This panel closes an opening in the sloping tail of a mine robot and carries two capped sockets, one for service data and one for USB. Users plug in with muddy gloves, so allow for a 100 N push in the middle.

From the middle of the opening, which is 58 x 28 mm: six M4 threads in the 4 mm body sheet, at x = -34, 0 and 34 and y = ±19. A rubber gasket, 80 x 52 mm outside, lies under the panel.

Both sockets have a 16 mm threaded neck, 12 mm long, a 21 mm flange outside and a nut behind, 19 mm across flats. The nuts must fit within the opening. It gets wet and is splashed. We build 5 a year.

A flat plate does this, so it is laser-cut from 3 mm 5052, tumbled and powder-coated. This alloy stands up well to wet.

The outline, 80 x 52 mm with 4 mm corners, covers the gasket exactly. Six 4.5 mm holes match the threads.

The sockets sit 28 mm apart in 16.3 mm holes. Their flanges are then 7 mm apart, room for the caps, and the nuts' corners stay about 4 mm inside the ends of the opening.

Between the screw rows, 38 mm apart, a 100 N push bends the plate with 950 N mm. The weakest line runs through both socket holes, where 47.4 mm of width is left: 950 / (47.4 x 3² / 6) = 13 MPa. The 12 mm neck leaves ample thread for the nut behind 3 mm of plate.

The part in build123d (millimetres):

```python
"""Service panel."""

from build123d import *

CLEAR = {2.5: 2.9, 3: 3.4, 4: 4.5, 5: 5.5, 6: 6.6, 8: 9}  # clearance holes, ISO 273
PANEL = (80, 52)
PANEL_T = 3
PANEL_R = 4
PANEL_SCREWS = (34, 19)
PANEL_PITCH = 108
SOCKET_PITCH = 28
SOCKET_D = 16


def corners_of(width, height):
    return [(x * width / 2, y * height / 2) for y in (-1, 1) for x in (-1, 1)]


def six_of(across, up):
    return [(x * across, y * up) for y in (-1, 1) for x in (-1, 0, 1)]


PANEL_HOLES = six_of(*PANEL_SCREWS)
LONG_HOLES = corners_of(2 * PANEL_SCREWS[0] + PANEL_PITCH, 2 * PANEL_SCREWS[1])


def panel_blank(long=False):
    with BuildSketch() as blank:
        RectangleRounded(PANEL[0] + long * PANEL_PITCH, PANEL[1], PANEL_R)
        with Locations(*(LONG_HOLES if long else PANEL_HOLES)):
            Circle(CLEAR[4] / 2, mode=Mode.SUBTRACT)
    return blank.sketch


with BuildPart() as panel:
    extrude(panel_blank(), PANEL_T)
    with GridLocations(SOCKET_PITCH, 0, 2, 1):
        Hole((SOCKET_D + 0.3) / 2)

result = panel.part
```
